Inside an underwater arm's dry forearm, a nut on a screw moves a 10 mm push rod that opens and shuts the jaws, and the rod also turns endlessly with the wrist; this sliding part joins the two. From the rod's axis, two fixed 5.95 mm posts stand 19 mm to each side, a motor comes to 13 mm below and a circuit board to 14 mm above, where a sensor must read the slide's place from a 4 × 2 magnet. The rod has a collar 18 mm wide and 2.9 mm thick between two 20 × 1.5 washers; the nut, a 10 mm thick block, is screwed on behind with four M3 screws, 12 mm to each side of the axis and 8 mm above and below it, 39 mm of post must allow 18 mm of stroke, and the rod pulls forward with 785 N, or 3.6 kN at rest, in 30 arms a year.

The space between motor and board is 27 mm, so the slide is 25 mm high, and 49 mm wide to reach both posts. Stroke and nut leave 11 mm of length; it takes 9 mm.

A pocket 20 mm wide and 6 mm deep, open to the rear, holds washer, collar and washer with 0.1 mm of play in all. The rod can turn but not shift, and the nut block closes the pocket. The forward pull lands on the pocket's 3 mm floor: 3600 N over π × 20 × 3 mm² is 19 MPa in shear, easy for 6061-T6. Bending asks more of it: the collar bears between the 11 mm rod hole and its own 18 mm edge, on average 2.75 mm inside the pocket's wall, and 6 × 3600 × 2.75 / (π × 20 × 3²) is 105 MPa, still less than half of the alloy's 240 MPa yield strength.

It is milled, with the pocket and both 6 mm guide holes finished in one set-up, so the rod stays parallel to the posts. Four M3 threads surround the pocket. The magnet sits in the top edge, 12 mm to one side of the axis, 1.5 mm below the board.

The part in CadQuery (millimetres):

```python
"""Yoke. Slides on the posts and holds the push rod's collar between two thrust washers, so that the rod turns with the wrist. Its magnet tells the board the jaws' opening. The origin is on the rod's axis at the rear face; z runs forward along the rod, and y up to the board."""

import cadquery as cq

LEAD = 0.5  # lead-in chamfers
POST_X = 19
POST_D = 6
YOKE = (49, 25, 9)
SWIVEL = (10, 20, 6)
YOKE_MAGNET = (4, 2)
YOKE_MAGNET_X = -12
YOKE_SCREWS = [(i * 12, j * 8) for i in (-1, 1) for j in (-1, 1)]
PUSH_ROD_D = 10

POSTS = [(side * POST_X, 0) for side in (-1, 1)]
YOKE_MAGNET_AT = (YOKE_MAGNET_X, YOKE[1] / 2, YOKE[2] / 2)

yoke = (
    cq.Workplane("XY")
    .box(*YOKE, centered=(True, True, False))
    .edges("|Z")
    .fillet(6)
    .faces("<Z")
    .workplane(origin=(0, 0, 0))
    .cboreHole(PUSH_ROD_D + 1, SWIVEL[1], SWIVEL[2])
    .faces("<Z")
    .edges(cq.selectors.RadiusNthSelector(-1))
    .chamfer(0.3)
)
yoke = (
    yoke.copyWorkplane(cq.Workplane("XZ", origin=YOKE_MAGNET_AT))
    .circle((YOKE_MAGNET[0] + 0.1) / 2)
    .cutBlind(YOKE_MAGNET[1])
)
yoke = (
    yoke.faces("<Z")
    .workplane(origin=(0, 0, 0))
    .pushPoints(POSTS)
    .cskHole(POST_D, POST_D + 2 * LEAD, 90)
    .faces("<Z")
    .workplane(origin=(0, 0, 0))
    .pushPoints(YOKE_SCREWS)
    .hole(3)
)

result = yoke
```
